Lower body of a robotic mower's floating cover. Datum: ground under the rear axle, nose toward −y, z up, in mm.

- Chassis inside: ±151 wide, y −413 to 101, up to z 163; its panel, ±59 wide, rises through the middle. The cover moves 5.5 level and 6 up.
- Wheels: 220 across, axis at y 0, z 110, x 172 to 227 each side.
- Charging port on the chassis: ±64 wide, z 73 to 124, front at y −454. An 81 × 16 dock tongue enters it at z 109.
- Rear posts: rubber sockets, 18 across, pushed in from below at (±116, 48), mouth at z 203.
- The front posts' seats, at (±100, −296), and two sensors, at (±155, −361, 197), hang from the upper shell through this piece's top.
- Upper shell, in another colour: lies flush; ten 2.9 screws from below, seats at (±84, −433, 148), (±186, −285, 155), (±146, −160, 206), (±130, −50, 231), (±78, 70, 233).
- Tail: hand opening, 129 × 42, lower edge at z 176.4; it carries 235 N on the chassis's hook, 118 wide, underside at z 182.4. The edge stands between the hook's buffer, at y 104.4, and its lip, at y 118.9 where the edge meets it, which end the bumps.
- Bumps at 0.5 m/s, sun, hose water.
- 30,000 a year.

This piece takes most bumps, so it is PP, which gives and recovers, with a 3.2 mm wall. One mould makes body and wheel arches together. Four slides form the wheel openings, the nose slot and the hand opening.

The hem runs 45 mm above the ground and rises toward the tail from just ahead of the axle. The wheel openings clear the tyres by about 20 mm, and by 12 mm at the upper rear, more than the cover's play. The nose slot is 38 mm high and up to 112 mm wide, so a shifted cover still lets the tongue in.

Under the upper shell the surface sinks by 3.1 mm to a deck, so the shell lies flush; the deck is open for the panel, the front posts' seats and the sensors. The ten screw seats are cups in this deck, 2.6 mm thick, with 3.4 mm holes.

Two tubes hold the rear sockets. The hand opening's sill carries 235 N over 118 × 3.2 mm: 0.6 MPa.

The part in CadQuery (millimetres):

```python
"""Skirt."""

import math
from functools import cache
from itertools import accumulate
import cadquery as cq
from cadquery import Edge, Solid, Vector, Wire

HEM_Z = 45
FLARE = ((32, 1), (44, 1), (55, 1), (64, 0.92), (71, 0.55), (78, 0.12), (86, 0))  # height, share of the hem's flare
STATIONS = (
    (0, -480, 0, -467, 6, 14, 0, -300), (60, -476, 58, -464, 6, 14, 12, -299), (121, -461, 116, -451, 6, 15, 24, -295), (169, -432, 161, -424, 6, 16, 34, -288),
    (200, -388, 191, -383, 5, 18, 41, -277), (219, -331, 207, -330, 3, 20, 45, -260), (228, -268, 208, -270, 1, 22, 46, -235), (230, -205, 198, -212, 0, 24, 46, -200),
    (224, -145, 183, -153, 0, 24, 46, -160), (198, -85, 173, -93, 0, 22, 46, -115), (174, -22, 169, -32, 0, 20, 46, -70), (168, 42, 164, 28, 0, 20, 44, -35),
    (163, 107, 153, 81, 0, 20, 38, -14), (124, 130, 115, 101, 0, 20, 28, -5), (60, 130, 56, 105, 0, 20, 14, -1), (0, 129, 0, 105, 0, 20, 0, 0),
)
ROOF_FROM, ROOF_STEP = -480, 40  # a row every 40 from the nose back, a column every 40 from the middle out
ROOF = (
    (136, 135, 132, 126, 116, 104, 90),
    (164, 163, 162, 159, 146, 130, 112),
    (186, 186, 186, 190, 168, 146, 126),
    (207, 207, 208, 214, 189, 157, 134),
    (222, 222, 222, 224, 200, 165, 138),
    (230, 230, 230, 228, 207, 171, 140),
    (236, 236, 235, 233, 213, 174, 140),
    (241, 241, 240, 238, 218, 178, 140),
    (245, 245, 244, 241, 225, 184, 142),
    (248, 248, 247, 244, 235, 196, 150),
    (251, 251, 249, 247, 244, 212, 165),
    (253, 253, 251, 250, 249, 222, 178),
    (255, 254, 253, 252, 250, 225, 182),
    (256, 255, 254, 252, 248, 223, 180),
    (253, 253, 253, 251, 244, 215, 172),
    (241, 241, 240, 236, 224, 195, 155),
)
CROWN_Z, CROWN_RISE = 256, 0.09
SKIRT_WALL = 3.2
DECK_TOP = 3.1
DECK_UNDER = 5.7
SEAM_GAP = 0.5
SEAM = (
    (0, -445, 159), (22, -446, 158), (43, -447, 157), (58, -451, 153), (71, -458, 143), (84, -458, 131), (100, -454, 128), (120, -446, 129), (147, -432, 132),
    (170, -409, 135), (188, -382, 138), (198, -357, 141), (203, -339, 138), (207, -321, 128), (211, -303, 118), (212, -281, 117), (212, -256, 121), (210, -231, 127),
    (205, -215, 142), (196, -201, 172), (182, -180, 196), (170, -157, 213), (161, -126, 225), (155, -92, 236), (151, -56, 244), (149, -10, 248), (145, 26, 249),
    (133, 55, 249), (111, 72, 248), (75, 82, 247), (38, 86, 247), (0, 87, 247),
)
SEAM_FOCUS, SEAM_LEAN = (0, -170, 105), (0.5, 0.28, 1)  # the seam's faces point away from here
DECK_OPENING = ((0, -408), (85, -410), (122, -428), (160, -408), (182, -368), (180, -325), (150, -250), (140, -190), (116, -130), (108, -20), (102, 30), (70, 62), (0, 62))
SHELL_SCREWS = ((84, -433, 148), (186, -285, 155), (146, -160, 206), (130, -50, 231), (78, 70, 233))  # x, y, the boss's foot
GRIP_W, GRIP_Y, GRIP_TOP, GRIP_SLOPE = 132, 75, 254.5, 8  # the notch on top, and the bar that stands in it
GRIP_Z = (175, 220)  # the hand's opening in the tail
SLOT, SLOT_R, SLOT_BEVEL = ((57, 84), (50, 122)), 10, 1.6  # half width and height of the nose slot's corners
SIDE_X, SIDE_LEAN = 221, 4  # the flat of the flank at the hem, degrees
ARCH_ROOT_X, ARCH_LIP_X = 138, 226
ARCH_ROOT = ((-385, 30), (-350, 90), (-290, 150), (-215, 192), (-165, 216), (-115, 229), (-65, 238), (-18, 242), (30, 244), (66, 241), (88, 226), (96, 190))
ARCH_LIP = ((-196, 30), (-178, 86), (-151, 142), (-136, 182), (-116, 212), (-89, 235), (-55, 251), (-22, 257), (13, 251), (32, 238), (44, 220), (50, 190))
WHEEL_OPENING = ((-104, 30), (-126, 75), (-131, 115), (-120, 160), (-92, 203), (-50, 231), (-5, 240), (30, 233), (52, 221))
WHEEL_WELL_X = 150
POSTS, SOCKET_Z, SOCKET_D = ((100, -296), (116, 48)), 203, 18
WALL = 2.6
SMALL_CLEAR = 3.4
DRAFT = 1
SIDES = (1, -1)


def both(*places):
    """Each place on the left, and its twin on the right."""
    return [(side * p[0], *p[1:]) for p in places for side in SIDES]


def placed(solid, places):
    """A copy of the solid at each place."""
    return cq.Workplane("XY").pushPoints(places).eachpoint(lambda loc: solid.moved(loc))


def lean(height, draft=DRAFT):
    return abs(height) * math.tan(math.radians(draft))


def boss(d, z0, z1, draft=DRAFT):
    """A round boss or hole that is d across at z0 and narrows toward z1."""
    r, high = d / 2, abs(z1 - z0)
    foot, way = Vector(0, 0, z0), Vector(0, 0, math.copysign(1, z1 - z0))
    if draft:
        return Solid.makeCone(r, r - lean(high, draft), high, foot, way)
    return Solid.makeCylinder(r, high, foot, way)


def mirrored(half):
    """A whole outline from its left half."""
    return [p for p in half if p[0]] + [(-x, y) for x, y in half[::-1] if x]


def grown(half, by):
    """The left half of an outline, moved outward."""
    near = [(-half[1][0], half[1][1]), *half, (-half[-2][0], half[-2][1])]
    ways = [((Vector(c) - Vector(b)).normalized() + (Vector(b) - Vector(a)).normalized()).normalized() for a, b, c in zip(near, near[1:], near[2:])]
    return [(p[0] + by * w.y, p[1] - by * w.x) for p, w in zip(half, ways)]


def faired(values, t):
    """The value at place t (0 to the last index) on a fair curve that evenly spaced values guide."""
    k = min(max(int(t), 0), len(values) - 2)
    b, c, t = values[k], values[k + 1], t - k
    a, d = values[k - 1] if k else 2 * b - c, values[k + 2] if k + 2 < len(values) else 2 * c - b
    return ((1 - t) ** 3 * a + (4 - 6 * t * t + 3 * t ** 3) * b + (1 + 3 * t + 3 * t * t - 3 * t ** 3) * c + t ** 3 * d) / 6


def roof(x, y):
    """The height of the cover's top."""
    return faired([faired((row[1], *row), abs(x) / ROOF_STEP + 1) for row in ROOF], (y - ROOF_FROM) / ROOF_STEP)


@cache
def profile(u):
    """The skin's section at station u: hem, flare, wall, round shoulder, roof."""
    flip = lambda r: (-r[0], r[1], -r[2], r[3], r[4], r[5], -r[6], r[7])
    hx, hy, sx, sy, flare, blend, cx, cy = (faired(c, u + 1) for c in zip(flip(STATIONS[1]), *STATIONS, flip(STATIONS[-2])))
    hem, edge = Vector(hx, hy, HEM_Z), Vector(sx, sy, roof(sx, sy))
    out = Vector(hx - cx, hy - cy, 0).normalized()
    foot = hem - out * flare
    wall = lambda z: foot + (edge - foot) * ((z - HEM_Z) / (edge.z - HEM_Z))
    low = [wall(z) + out * (flare * share) for z, share in FLARE]
    run, points = math.hypot(sx - cx, sy - cy), []
    for s in (blend / run, *(blend / run + (1 - blend / run) * k / 9 for k in range(1, 10))):
        x, y = sx + (cx - sx) * s, sy + (cy - sy) * s
        level = max(0, (s - 0.6) / 0.4) ** 3  # the crown, which the deck's opening cuts away, ends in a plane
        points.append(Vector(x, y, roof(x, y) * (1 - level) + (CROWN_Z + CROWN_RISE * y) * level))
    top = edge.z - blend
    a, b = wall(top), points[0]
    shoulder = [a * (1 - t) ** 2 + edge * (2 * t * (1 - t)) + b * (t * t) for t in (0, 0.25, 0.5, 0.75)]
    return low + [wall(FLARE[-1][0] + (top - FLARE[-1][0]) * t) for t in (0.25, 0.52, 0.78)] + shoulder + points


@cache
def skin(depth):
    """The cover's body without the wheel arches, so far under its outside."""
    count, columns = 2 * (len(STATIONS) - 1), []
    for k in range(count + 1):
        here, before, after = (profile(k / 2 + e) for e in (0, -0.05, 0.05))
        column = []
        for i, p in enumerate(here):
            back, on = p - here[max(i - 1, 0)], here[min(i + 1, len(here) - 1)] - p
            up = back * on.Length ** 2 + on * back.Length ** 2 if back.Length and on.Length else back + on
            normal = (after[i] - before[i]).cross(up).normalized()
            normal = Vector(normal.x, normal.y, 0) if i == 0 else Vector(0, 0, 1) if i == len(here) - 1 else normal
            q = p - normal * depth
            column.append(Vector(q.x if 0 < k < count else 0, q.y, q.z))
        columns.append(column)
    return Solid.makeLoft([ring(row) for row in zip(*columns)])


def ring(half, spans=None):
    """A closed curve that is symmetric about x = 0, from its left half: nose to tail."""
    half = [Vector(p) for p in half]
    spans = spans or [1] * (len(half) - 1)
    ways = [Vector(way * (a - b).Length / s, 0, 0) for a, b, s, way in ((half[0], half[1], spans[0], 1), (half[-1], half[-2], spans[-1], -1))]
    left = Edge.makeSpline(half, tangents=ways, parameters=[0, *accumulate(spans)], scale=False)
    right = Edge.makeSpline([Vector(-p.x, p.y, p.z) for p in half[::-1]], tangents=ways[::-1], parameters=[0, *accumulate(spans[::-1])], scale=False)
    return Wire.assembleEdges([left, right])


def seam_cutter(down=0.0):
    """All that lies on the white shell's side of the seam, moved so far toward the skirt."""
    focus, points = Vector(SEAM_FOCUS), [Vector(p) for p in SEAM]
    spans = [(b - a).Length for a, b in zip(points, points[1:])]
    near = [Vector(-points[1].x, points[1].y, points[1].z), *points, Vector(-points[-2].x, points[-2].y, points[-2].z)]
    outer, inner = [], []
    for a, p, b in zip(near, near[1:], near[2:]):
        out = Vector(*(c * k for c, k in zip((p - focus).toTuple(), SEAM_LEAN)))
        p = p + ((b - p).normalized() + (p - a).normalized()).cross(out).normalized() * down
        outer.append(p + out * 0.12)
        inner.append(p - out * 0.14)
    scaled = lambda half, k, z: [Vector(p.x * k, focus.y + (p.y - focus.y) * k, z) for p in half]
    return Solid.makeLoft([ring(r, spans) for r in (scaled(inner, 0.8, 90), inner, outer, scaled(outer, 1.15, 330))], True)


def arch(depth):
    """The left wheel arch, so far under its outside."""
    sections = []
    for x, points, other in ((ARCH_ROOT_X, ARCH_ROOT, ARCH_LIP), (ARCH_LIP_X, ARCH_LIP, ARCH_ROOT)):
        moved = []
        for k, (p, q) in enumerate(zip(points, other)):
            way = (Vector(points[min(k + 1, len(points) - 1)]) - Vector(points[max(k - 1, 0)])).normalized()
            inward = Vector(way.y, -way.x, 0)
            across = Vector(q) - Vector(p)
            slope = across.dot(inward) / (ARCH_LIP_X - ARCH_ROOT_X)
            along = depth / (ARCH_LIP_X - ARCH_ROOT_X) * (1 if x == ARCH_ROOT_X else -1)
            place = Vector(p) + inward * (depth * math.hypot(1, slope)) - across * along
            moved.append(Vector(x - depth, place.x, place.y))
        a, b = moved[0], moved[-1]
        corners = [b, Vector(b.x, b.y + 5, 20 - depth), Vector(a.x, a.y, 20 - depth), a]
        sections.append(Wire.assembleEdges([Edge.makeSpline(moved, parameters=list(range(len(moved)))), *(Edge.makeLine(p, q) for p, q in zip(corners, corners[1:]))]))
    return Solid.makeLoft(sections, True)


def twins(solid):
    return cq.Workplane("XY").newObject([solid, solid.mirror("YZ")])


def flanks(depth):
    """What lies between the two flat flanks."""
    x = lambda z: SIDE_X - depth - (z - HEM_Z) * math.tan(math.radians(SIDE_LEAN))
    return cq.Workplane("XZ", origin=(0, 200, 0)).polyline(mirrored([(x(0), 0), (x(300), 300)])).close().extrude(720)


def wheel_opening():
    points = [Vector(WHEEL_WELL_X, *p) for p in WHEEL_OPENING]
    corners = [points[-1], Vector(WHEEL_WELL_X, 150, 196), Vector(WHEEL_WELL_X, 150, 0), Vector(WHEEL_WELL_X, points[0].y, 0), points[0]]
    outline = Wire.assembleEdges([Edge.makeSpline(points), *(Edge.makeLine(p, q) for p, q in zip(corners, corners[1:]))])
    wider = outline.transformGeometry(cq.Matrix([[1, 0, 0, 150], [0, 1.025, 0, 0], [0, 0, 1.025, -3.5], [0, 0, 0, 1]]))
    return Solid.makeLoft([outline, wider], True)


def nose_slot():
    """Its bevelled rim follows the nose."""
    (x0, z0), (x1, z1) = SLOT

    def front(p):
        x = max(p.x, 0.1)
        line = Edge.makeLine(Vector(x, -600, p.y), Vector(x, -300, p.y))
        return min(v.Y for v in line.intersect(skin(0)).Vertices())

    def rim(by, depth=0.0, y=None):
        half = Wire.makePolygon([Vector(0, z0 - by, 0), Vector(x0 + 1.5 + 1.2 * by, z0 - by, 0), Vector(x1 + 0.8 * by, z1 + by, 0), Vector(0, z1 + by, 0)])
        half = half.fillet2D(SLOT_R + by, sorted(half.Vertices(), key=lambda v: v.X)[2:])
        points = [half.positionAt(k / 20) for k in range(21)]
        return ring([(p.x, y or front(p) + depth, p.y) for p in points])

    return Solid.makeLoft([rim(SLOT_BEVEL + 2, y=-520), rim(SLOT_BEVEL + 0.8, -0.8), rim(0, SLOT_BEVEL), rim(-0.6, y=-440)], True)


def grip_opening():
    return (
        cq.Workplane("XZ", origin=(0, 190, sum(GRIP_Z) / 2))
        .sketch().rect(GRIP_W, GRIP_Z[1] - GRIP_Z[0]).vertices().fillet(5).finalize()
        .extrude(98, taper=DRAFT)
    )


def grip_bar(depth):
    """The raised bar over the grip, so far under its outside."""
    side = GRIP_W / 2 - 0.5 - depth
    above = (
        cq.Workplane("XY", origin=(0, GRIP_Y, GRIP_TOP - depth))
        .transformed(rotate=(-GRIP_SLOPE, 0, 0))
        .rect(200, 100).extrude(20)
    )
    bar = (
        cq.Workplane("XY", origin=(0, GRIP_Y + 10.25, GRIP_TOP - 16))
        .sketch().rect(2 * side, 19.5 - 2 * depth).vertices().fillet(5 - depth).finalize()
        .extrude(18, taper=4)
        .cut(above)
    )
    return bar if depth else bar.faces(">Z").edges().fillet(2)


def deck_opening():
    points = mirrored(grown(DECK_OPENING, 2.5))
    outline = cq.Sketch().polygon([*points, points[0]]).vertices().fillet(14)
    return cq.Workplane("XY", origin=(0, 0, 290)).placeSketch(outline).extrude(-150, taper=DRAFT)


def skirt_outside():
    cup = boss(10.4, 0, 60, -DRAFT).fuse(boss(SMALL_CLEAR, 1, -6, 0))
    return (
        cq.Workplane(obj=skin(0))
        .union(twins(arch(0)))
        .intersect(flanks(0))
        .cut(cq.Workplane(obj=seam_cutter(SEAM_GAP)).cut(skin(DECK_TOP)))  # the white shell lies flush on a sunken deck
        .cut(deck_opening())
        .union(grip_bar(0))
        .cut(placed(cup, both(*SHELL_SCREWS)))  # cups for the shell's bosses
    )


def skirt_room():
    under_hem = (
        cq.Workplane("YZ", origin=(-320, 0, 0))
        .polyline([(-600, -30), (220, -30), (220, 92), (60, 68), (-60, HEM_Z), (-600, HEM_Z)]).close()
        .extrude(640)
    )
    return (
        cq.Workplane(obj=skin(SKIRT_WALL))
        .cut(cq.Workplane(obj=seam_cutter(3.5)).cut(skin(DECK_UNDER)))
        .union(twins(arch(SKIRT_WALL)))
        .intersect(flanks(SKIRT_WALL))
        .union(grip_bar(SKIRT_WALL))
        .cut(placed(boss(15, -WALL, 50, -DRAFT), both(*SHELL_SCREWS)))
        .cut(placed(socket_tube(), both(POSTS[1])))
        .union(under_hem)
    )


def socket_tube():
    """The boss that holds a post's rubber socket."""
    return boss(SOCKET_D + 3.6, SOCKET_Z, 262, -0.6).cut(boss(SOCKET_D, SOCKET_Z, 262, 0.6))


skirt = (
    skirt_outside()
    .cut(skirt_room())
    .cut(twins(wheel_opening()))
    .cut(nose_slot())
    .cut(grip_opening())
)

result = skirt
```
